At each end of its stroke an air cylinder's piston is stopped by a soft ring. Two go in every cylinder, so 40,000 are needed a year, and both ends should take the same piece.

Heights are from the floor of the pocket that holds it:
- pocket 14.1 mm in diameter and 1.5 mm deep, with an undercut of 14.9 mm over the lowest 0.7 mm;
- a 10 mm rod slides through the middle at one end;
- the piston's face must stop at 2.5 mm; at one end that face is flat only out to 13.4 mm diameter;
- steady push 314 N, and 0.094 J at each stop;
- air must get under the piston's middle while it rests on the ring;
- greased air, -10 to 60 °C.

It is pushed in by hand and must stay in without glue.

A soft piece in this number, with a snap edge, calls for moulding, and TPU takes repeated blows and grease. The ring is 14 mm outside and 2.5 mm high, so 1 mm stands out of the pocket to take the stop. Its 10.6 mm hole clears the rod by 0.3 mm all round.

A bead of 14.7 mm, 0.6 mm high, lies at the back. It squeezes through the 14.1 mm mouth and opens out in the undercut, which holds the ring without glue. The outside has 1 degree of draft away from the back face, where the mould parts.

Four notches, 1.2 mm wide and 0.4 mm deep, cross the front face and let air reach the piston's middle. With the notches taken off, and contact only out to 13.4 mm, 46 mm² is left. The steady push then gives 314/46 = 6.8 MPa. Life under repeated stops has to be tested.

The model, in build123d:

```python
"""Bumper. A ring with a bead that snaps into a cover; notches let the air past when the piston lies on it."""

import math
from build123d import *

BUMPER_D = 14
BUMPER_ID = 10.6
BUMPER_H = 2.5
BEAD_D, BEAD_H, BUMPER_DRAFT = 14.7, 0.6, 1
NOTCH_W, NOTCH_DEPTH, NOTCHES = 1.2, 0.4, 4
UP = (Align.CENTER, Align.CENTER, Align.MIN)


def half_section(points):
    """A closed outline of (radius, z) points, to revolve about z."""
    with BuildSketch(Plane.XZ) as section:
        Polygon(*points, align=None)
    return section.sketch


draft = math.tan(math.radians(BUMPER_DRAFT))
floor = BUMPER_H - NOTCH_DEPTH
section = half_section([(BUMPER_ID / 2 + floor * draft, 0), (BEAD_D / 2, 0), (BEAD_D / 2 - BEAD_H * draft, BEAD_H), (BUMPER_D / 2, BEAD_H),
                        (BUMPER_D / 2 - (BUMPER_H - BEAD_H) * draft, BUMPER_H), (BUMPER_ID / 2 + NOTCH_DEPTH * draft, BUMPER_H), (BUMPER_ID / 2, floor)])
with BuildPart() as bumper:
    revolve(section, Axis.Z)
    with Locations((0, 0, floor)):
        with PolarLocations((BUMPER_D + BUMPER_ID) / 4, NOTCHES, 45):
            Box(BUMPER_D - BUMPER_ID, NOTCH_W, NOTCH_DEPTH, align=UP, mode=Mode.SUBTRACT)

result = bumper.part
```
